The first gear stage of a joint servo needs its large wheel.

- It is driven by a brass motor pinion: module 0.3, 11 teeth, profile shift +0.4, 20 degrees, 2 mm wide. Centre distance 7.5 mm.
- The motor runs at up to 13,000 rpm and gives at most 20 mN m.
- The wheel drives a small bronze pinion through that pinion's plain hub, 3.82 mm across, on which it must not slip.
- The motor pinion's face starts 0.1 mm below the wheel's lower face. Another wheel turns 0.2 mm below that face.
- The housing recess round it is 12.7 mm across.
- It runs in grease, indoors, for 8 hours a day with many reversals.
- 600 a year.

At 7.5 mm centres and module 0.3 the two gears have 50 teeth together, so this one gets 39 and reduces 3.5 to 1. Its shift of -0.4 balances the pinion's +0.4 and keeps the standard centre distance. The tips reach 12.06 mm, about 0.3 mm clear of the recess all round.

The peak tooth force is 20 / 1.65 = 12 N. A face of 1.5 mm carries that with roughly 80 MPa at the root, and stays within the pinion's 2 mm.

That is far below what 42CrMo4 stands as sold, at about 30 HRC. So the wheel is turned and hobbed without hardening, and there is no distortion to grind away. Steel against the brass pinion is also a good pair in grease.

The 3.8 mm bore is pressed on the 3.82 mm hub. A plain disc without a hub of its own is enough.

CAD program (FreeCAD, mm):

```python
"""First wheel."""

import math

import FreeCAD as App
import Part
from FreeCAD import Vector


def teeth(module, count, shift=0.0, backlash=0.04):
    """The face of a spur gear, 20 degrees, with a tooth on +x."""
    pitch, angle = module * count / 2, math.radians(20)
    base, tip, root = pitch * math.cos(angle), pitch + module * (1 + shift), pitch - module * (1.25 - shift)

    def involute(r):
        a = math.acos(min(base / r, 1))
        return math.tan(a) - a

    def wide(r):
        return (math.pi / 2 + 2 * shift * math.tan(angle) - backlash / module) / count + involute(pitch) - involute(r)

    def spot(r, a):
        return Vector(r * math.cos(a), r * math.sin(a), 0)

    flank, edges = (root, (max(root, base) + tip) / 2, tip), []
    for k in range(count):
        a, b = 2 * math.pi * k / count, 2 * math.pi * (k + 1) / count
        edges += [
            Part.Arc(*(spot(r, a - wide(r)) for r in flank)).toShape(),
            Part.LineSegment(spot(tip, a - wide(tip)), spot(tip, a + wide(tip))).toShape(),
            Part.Arc(*(spot(r, a + wide(r)) for r in flank[::-1])).toShape(),
            Part.LineSegment(spot(root, a + wide(root)), spot(root, b - wide(root))).toShape(),
        ]
    return Part.Face(Part.Wire(edges))


FIRST_WHEEL = (0.3, 39, -0.4)
LIGHT_W = 1.5
FIRST_HUB = 3.8
size = FIRST_WHEEL
width = LIGHT_W
bore = FIRST_HUB

gear = teeth(*size).extrude(Vector(0, 0, width))
gear = gear.cut(Part.makeCylinder(bore / 2, width + 2, Vector(0, 0, -1)))

result = gear
Part.show(result)
```
